- Pressure barrel of a small rodless air cylinder. A piston with magnets runs inside and drags a magnetic slider along the outside, through the wall.
- Inside: 10 mm bore for rubber lip seals, moulded to 10.3 mm, and an O-ring at each end.
- Outside: 12 mm, for plastic bushes of 12.15 mm bore and rubber scraper lips moulded to 11.6 mm. Slider and piston are pushed on over the ends.
- From mid-length, the ends bear on flanges at ±49.3 mm.
- An open ring of 0.7 mm wire, 12 mm in mean diameter, holds each end. It pulls outward on the tube at ±48.2 mm with 82 N.
- Air at 0.7 MPa, proof 1.05 MPa, unlubricated; -10 to 60 °C.
- 10,000 a year.

The wall has to let a magnetic field through and give seals a smooth track, so I take precision-drawn stainless 304 and leave the bore as drawn. The two diameters fix a 1 mm wall; at proof it sees about 5 MPa.

The tube is sawn to 98.6 mm and its ends are turned. Rubber has to pass both edges, so each end gets slim cones, 0.75 mm long: the bore opens to 10.6 mm, wider than the 10.3 mm seal lips, and the outside drops to 11.4 mm, below the 11.6 mm scraper lips.

The wire sits in a groove of 11.3 mm diameter, half its thickness deep. The flank toward the tube's end is square, because it takes the 82 N. The other flank carries no load, so it runs out as a ramp 0.875 mm long, which lifts a scraper's lip out of the groove during assembly.

The model, in CadQuery:

```python
"""Tube."""

import cadquery as cq

STROKE = 50
LENGTH = 76 + STROKE
BORE, TUBE_D = 10, 12
COVER_L = 17.5
INNER_X = LENGTH / 2 - COVER_L  # the covers' inner faces
RECESS_DEPTH = 5
FLANGE_T = 1.2
TUBE_L = 2 * (INNER_X + RECESS_DEPTH - FLANGE_T)
TUBE_LEAD_IN, TUBE_LEAD_OUT, LEAD_IN_SLOPE = 0.3, 0.3, 2.5  # cones that seals and scrapers pass
WIRE_D = 0.7
RING_SEAT_X = 2
TUBE_GROOVE_W, TUBE_GROOVE_D = 1, TUBE_D - WIRE_D
TUBE_GROOVE_END = RECESS_DEPTH - FLANGE_T - RING_SEAT_X - WIRE_D
TUBE_RAMP_L = LEAD_IN_SLOPE * (TUBE_D - TUBE_GROOVE_D) / 2  # the groove's unloaded flank lifts the scrapers' lips out of it


def half_section(points):
    """Half of a round piece's section, from (diameter, z) points."""
    return cq.Workplane("XZ").polyline([(d / 2, z) for d, z in points]).close()


end = TUBE_L / 2
flank_z = end - TUBE_GROOVE_END
ramp_z = flank_z - TUBE_GROOVE_W
half = [(BORE, end - TUBE_LEAD_IN * LEAD_IN_SLOPE), (BORE + 2 * TUBE_LEAD_IN, end),
        (TUBE_D - 2 * TUBE_LEAD_OUT, end), (TUBE_D, end - TUBE_LEAD_OUT * LEAD_IN_SLOPE),
        (TUBE_D, flank_z), (TUBE_GROOVE_D, flank_z), (TUBE_GROOVE_D, ramp_z), (TUBE_D, ramp_z - TUBE_RAMP_L)]
tube = half_section([*half, *[(d, -z) for d, z in reversed(half)]]).revolve(360, (0, 0, 0), (0, 1, 0))

result = tube
```
